Please design the ring that joins a prosthetic arm's socket to its elbow and sets the friction between them.

z = 0 is the friction face of the elbow's plate. The plate's rim has an M50 × 0.75 outside thread up to z = 4.5, a plain 49 mm pilot above it up to z = 5.7, and six slots 3.1 mm wide, cut right through its wall and open from z = 1.2 upward, one of them facing back. The socket's flange, 44.9 mm across, turns inside the rim. Its hub is 38.4 mm across up to z = 5.8, with a 36 mm neck above. A wave spring, 39 to 44.6 mm across, stands on it at z = 3.5 and gives 400 N when 2.5 mm high.

The ring must press that spring, keep the hub from pulling out under 223 N or 24 N m of bending, and never work loose. The elbow's cap ends at z = -0.2, and the socket's skin, 57 mm across, starts at 9.2; the ring lifts 1.2 mm while it is started. Twenty a year, worn daily.

I make it as a ring nut with an inward lip, turned from 6061 and anodised. Spring height puts the lip's underside at z = 6; the 1.2 mm of lift puts the top at 8. That leaves a 2 mm lip. Its 36.2 mm bore overlaps the hub by 1.1 mm all round.

Bending is the worst load. The spring takes 9 of the 24 N m, and the hub lifts against one side of the lip with about 15/0.041 = 365 N. If a sixth of the lip carries it, 6 mm from the root, along with a sixth of the spring's 400 N, 3.7 mm from the root, that is roughly 140 MPa, half of the alloy's yield.

The outside is 57 mm, flush with the socket, which leaves 3.5 mm outside the thread. An M3 set screw goes through there at z = 3 into one of the rim's slots and locks the ring. The slot gives it nothing to tighten against, and driven too deep it would jam the flange. So it is 5 mm long, sits 0.2 mm below the ring's face, which keeps it 0.8 mm off the flange, and is held there with medium thread locker. Two spanner holes, 4 mm wide at 45° to each side of the screw, give the last turn. They are only 1.5 mm deep, so that even a drill's point stays 0.8 mm off the thread.

The model, in CadQuery:

```python
"""Clamp ring."""

import cadquery as cq

LEAD_IN = 0.3
RING_D = 57
RING_H = 8
NECK_D = 36
RING_THREAD = (50, 0.75)
RING_THREAD_END = 4.8
LIP_Z = 6
CLAMP_Z = 3
SPANNER_HOLE = (4, 1.5)
SPANNER_ANGLES = (45, 135)

result = (
    cq.Workplane("XY")
    .circle(RING_D / 2)
    .circle((NECK_D + 0.2) / 2)
    .extrude(RING_H)
    .edges("%CIRCLE")
    .chamfer(LEAD_IN)
    .faces("<Z")
    .workplane(origin=(0, 0, 0))
    .hole(49.2, LIP_Z)
    .faces("<Z")
    .edges(cq.selectors.RadiusNthSelector(0))
    .chamfer(0.5)
    .faces("<Z")
    .workplane(origin=(0, 0, 0))
    .hole(RING_THREAD[0], RING_THREAD_END)
)

clamp_hole = cq.Workplane("XZ", origin=(0, 0, CLAMP_Z)).circle(3 / 2).extrude(-RING_D)
result = result.cut(clamp_hole)

spanner_hole = (
    cq.Workplane("YZ", origin=(RING_D / 2 - SPANNER_HOLE[1], 0, RING_H / 2))
    .circle(SPANNER_HOLE[0] / 2)
    .extrude(SPANNER_HOLE[1] + 1)
)
for angle in SPANNER_ANGLES:
    result = result.cut(spanner_hole.rotate((0, 0, 0), (0, 0, 1), angle))
```
